Design the inboard half of a two-stage gearbox housing for a vehicle's drive wheel.

Datum: the wheel axis on the split face; x along the vehicle, y up.
- Countershaft axis at (-84.2, 29.5), motor axis at (-92.3, -30.0).
- Holds a 62 × 16 mm roller bearing on the wheel axis, loaded with 8.6 kN, and a 40 × 12 mm ball bearing on the countershaft.
- The motor's face is 22 mm behind the split face: 50 mm pilot, four M5 threads on a 65 mm circle. Its screws are reached from the gear side. Motor and brake weigh about 8 kg.
- The case's gear room has radii of 83, 56 and 45 mm about wheel, countershaft and motor axes.
- The case has 8 mm dowels, 10 mm proud, at (92, 0) and (-130, -67), and M6 threads at (55, ±74), (-55, -87), (-55, 93) and (-144, 55).
- Must hold grease, with filling and draining from outside.
- 200 a year.

Bearing bosses, a hollow and a closed wall suit a casting, and 200 a year suits a sand pattern better than a die. I use A356 with 6 mm walls at the parting, a 7 mm floor, 1.5° draft and 2 mm of machining stock.

The gears run properly only if the three axes keep their distances. Both bearing seats, the motor pilot, the split face and the dowel features are therefore milled in one set-up. Three outside lugs take the clamps, away from the thin walls.

The large seat sees 8,600 / (62 × 16) = 8.7 MPa, which is light for this alloy. Both seats are 0.3 mm deeper than their bearings, so the closed housing doesn't squeeze them.

One dowel enters a round hole; the other enters a slot that points at the first, so small spacing errors don't jam the joint. The motor's screw heads sit in 10 mm spot faces inside. Two M8 plug holes serve for grease. The lower one sits at (0, -72), right under the wheel axis, where the gear room is deepest: its edge is at y = -76 and the room reaches down to y = -83, so only 7 mm of grease stays. Opposite the upper hole, at (-30, -52), its edge would be at y = -56 and grease would stay 27 mm deep.

The model, in CadQuery:

```python
"""Gear cover. The origin is on the wheel axis, 78 mm outboard of the split face; z points outboard, toward the wheel."""

import math
import cadquery as cq


def sin(degrees):
    return math.sin(math.radians(degrees))


def cos(degrees):
    return math.cos(math.radians(degrees))


def tan(degrees):
    return math.tan(math.radians(degrees))


def polar(radius, angle, centre=(0, 0)):
    return (centre[0] + radius * cos(angle), centre[1] + radius * sin(angle))


CLEAR = {3: 3.4, 4: 4.5, 5: 5.5, 6: 6.6, 8: 9, 10: 11, 12: 13.5}
LEAD_IN = 0.5
DOWEL_D = 8
DOWEL_DEPTH = 12
# Gears: module, teeth
MOTOR_PINION, FIRST_GEAR = (1, 20), (1, 100)
SHAFT_PINION, FINAL_GEAR = (1.5, 17), (1.5, 102)
FIRST_SPAN = FIRST_GEAR[0] * (FIRST_GEAR[1] + MOTOR_PINION[1]) / 2
FINAL_SPAN = FINAL_GEAR[0] * (FINAL_GEAR[1] + SHAFT_PINION[1]) / 2
MOTOR_SPAN, MOTOR_ANGLE = 97, 198
COUNTER_ANGLE = MOTOR_ANGLE - math.degrees(math.acos((FINAL_SPAN**2 + MOTOR_SPAN**2 - FIRST_SPAN**2) / (2 * FINAL_SPAN * MOTOR_SPAN)))
MOTOR_AT, COUNTER_AT = polar(MOTOR_SPAN, MOTOR_ANGLE), polar(FINAL_SPAN, COUNTER_ANGLE)
# Bearings: outside, width, seat. ISO 15; N7 seats for the wheel's shaft, fitted warm; H7 for the countershaft
NJ206 = (62, 16, 61.98)
B6203 = (40, 12, 40)
END_FLOAT = 0.3
SPLIT_Z = -78
BACK_Z = -100
CAST_STOCK, CAST_DRAFT, CAST_R, CASE_WALL, CASE_FLOOR = 2, 1.5, 3, 6, 7
LOBES = (((0, 0), 83), (COUNTER_AT, 56), (MOTOR_AT, 45))  # the gear room at the parting
BOSS_R, BOSS_BLEND, SEAT_WALL = 13, 6, 8
MOUNT_BOLTS = ((55, 74), (55, -74), (-55, -87), (-55, 93))
COVER_SCREWS = (*MOUNT_BOLTS, (-144, 55))
DOWELS = ((92, 0), (-130, -67))
COVER_DOWEL_HOLE, DOWEL_SLOT_L = DOWEL_D + 0.02, 10
LUGS_AT, LUG_R, LUG_H = ((89, 46), (-96, -90), (-120, 91)), 11, 10  # both castings are clamped by these for milling
GREASE_PLUGS = ((30, 52), (0, -72))  # to fill, and to drain from near the gear room's lowest point
GREASE_PLUG = 8
RELIEF_STEP, RELIEF_DEPTH = 9, 1  # keeps the housing off the inner rings
MOTOR_PILOT = 50
MOTOR_PCD = 65
MOTOR_SCREWS = [polar(MOTOR_PCD / 2, 45 + 90 * k) for k in range(4)]
SPOT_D, SPOT_Z = 10, BACK_Z + CASE_FLOOR - CAST_STOCK


def point_length(d):
    return d / 2 / tan(59)


def turned(points, at, z):
    """Revolves corners (r, z) about the upright axis through a point, with z counted from the given height."""
    return cq.Workplane("XZ", origin=(*at, z)).polyline(points).close().revolve(360, (0, 0), (0, 1))


def seat(d, mouth, floor, at=(0, 0)):
    """A bore along z with a lead-in at its mouth."""
    depth = floor - mouth
    lead_in = math.copysign(LEAD_IN, depth)
    return turned([(0, 0), (d / 2 + LEAD_IN, 0), (d / 2, lead_in), (d / 2, depth), (0, depth)], at, mouth)


def reamed(d, depth, at):
    """A dowel hole down from the split face, drilled 1 mm deeper than it is reamed."""
    core = round(d - 0.2, 1)
    return turned([(0, 0), (d / 2, 0), (d / 2, -depth), (core / 2, -depth), (core / 2, -depth - 1),
                   (0, -depth - 1 - point_length(core))], at, SPLIT_Z)


PARTING_Z = SPLIT_Z + CAST_STOCK
COVER_SEATS = [(outside, seat_d, at, SPLIT_Z - width - END_FLOAT)
               for (outside, width, seat_d), at in ((NJ206, (0, 0)), (B6203, COUNTER_AT))]
MOTOR_BOLTS = [(MOTOR_AT[0] + x, MOTOR_AT[1] + y) for x, y in MOTOR_SCREWS]


def dowel_slot():
    (x0, y0), (x1, y1) = DOWELS
    angle = math.degrees(math.atan2(y0 - y1, x0 - x1))
    return cq.Workplane(origin=(x1, y1, SPLIT_Z)).slot2D(DOWEL_SLOT_L, COVER_DOWEL_HOLE, angle).extrude(-DOWEL_DEPTH)


def belt_normals():
    """The directions in which the straight sides of the gear room face."""
    normals = []
    for (a, ra), (b, rb) in zip(LOBES, LOBES[1:] + LOBES[:1]):
        normals.append(math.degrees(math.atan2(b[1] - a[1], b[0] - a[0]) - math.acos((ra - rb) / math.dist(a, b))))
    return normals


def gear_room(wall=0):
    """The outline round the three shafts, like a belt round three wheels."""
    normals = belt_normals()
    room = cq.Sketch()
    for k, (at, r) in enumerate(LOBES):
        after, r_after = LOBES[(k + 1) % 3]
        room = room.arc(at, r + wall, normals[k - 1], (normals[k] - normals[k - 1]) % 360)
        room = room.segment(polar(r + wall, normals[k], at), polar(r_after + wall, normals[k], after))
    return room.assemble()


def housing_outline():
    bosses = [*COVER_SCREWS, *DOWELS]
    return (
        gear_room(CASE_WALL)
        .push(bosses)
        .circle(BOSS_R)
        .reset()
        .clean()
        .vertices()
        .filter(lambda v: any(abs(math.dist(v.toTuple()[:2], p) - BOSS_R) < 1e-4 for p in bosses))
        .fillet(BOSS_BLEND)
        .reset()
    )


def lug_reach(at):
    """How far a lug's centre lies outside the gear room, and in which direction."""
    def gap(angle):
        return min((at[0] - x) * cos(angle) + (at[1] - y) * sin(angle) - r for (x, y), r in LOBES)

    angles = belt_normals() + [math.degrees(math.atan2(at[1] - y, at[0] - x)) for (x, y), _ in LOBES]
    return max((gap(angle), angle) for angle in angles)


def lug_outline(at):
    """Each lug reaches half way into the wall."""
    reach, angle = lug_reach(at)
    root = polar(CASE_WALL / 2 - reach, angle, at)
    right, left = polar(LUG_R, angle - 90, at), polar(LUG_R, angle + 90, at)
    root_right, root_left = polar(LUG_R, angle - 90, root), polar(LUG_R, angle + 90, root)
    return (
        cq.Sketch()
        .arc(at, LUG_R, angle - 90, 180)
        .segment(left, root_left)
        .segment(root_left, root_right)
        .segment(root_right, right)
        .assemble()
    )


def drafted(section, z):
    """A section at the parting, drawn with draft to the height z."""
    return cq.Workplane(origin=(0, 0, PARTING_Z)).placeSketch(section).extrude(z - PARTING_Z, taper=CAST_DRAFT)


def cover_body():
    """The outside of the cover as poured, with its lugs."""
    outside, lug_z = drafted(housing_outline(), BACK_Z), SPLIT_Z - LUG_H
    body = outside
    for at in LUGS_AT:
        body = body.union(drafted(lug_outline(at), lug_z))

    def at_lug_root(edge):
        middle = cq.Vertex.makeVertex(*edge.positionAt(0.5).toTuple())
        return all(abs(v.Z - lug_z) < 1e-3 for v in edge.Vertices()) and outside.val().distance(middle) < 1e-3

    return body.edges().filter(at_lug_root).fillet(CAST_R)


def cover_hollow():
    """The gear room round the bearing bosses, open toward the parting."""
    floor = BACK_Z + CASE_FLOOR
    height = PARTING_Z - floor
    hollow = drafted(gear_room(), floor)
    for outside, _, at, _ in COVER_SEATS:
        r = outside / 2 + SEAT_WALL
        boss = cq.Solid.makeCone(r + height * tan(CAST_DRAFT), r, height, pnt=cq.Vector(*at, floor))
        hollow = hollow.cut(cq.Workplane(obj=boss))
    return hollow.faces("<Z").edges().fillet(CAST_R)


cover = cover_body().cut(cover_hollow())
cover = cover.cut(cq.Workplane(origin=(0, 0, SPLIT_Z)).box(400, 400, 10, centered=(True, True, False)))
for outside, seat_d, at, floor in COVER_SEATS:
    relief = cq.Workplane(origin=(*at, floor)).circle((outside - RELIEF_STEP) / 2).extrude(-RELIEF_DEPTH)
    cover = cover.cut(seat(seat_d, SPLIT_Z, floor, at)).cut(relief)
cover = (
    cover.cut(seat(MOTOR_PILOT, BACK_Z, BACK_Z + CASE_FLOOR + 1, MOTOR_AT))
    .cut(dowel_slot())
    .cut(reamed(COVER_DOWEL_HOLE, DOWEL_DEPTH, DOWELS[0]))
)

result = (
    cover.copyWorkplane(cq.Workplane(origin=(0, 0, SPLIT_Z)))
    .pushPoints([*COVER_SCREWS, *LUGS_AT])
    .hole(CLEAR[6])
    .pushPoints(MOTOR_BOLTS)
    .cboreHole(CLEAR[5], SPOT_D, SPLIT_Z - SPOT_Z)
    .pushPoints(GREASE_PLUGS)
    .hole(GREASE_PLUG)
)
```
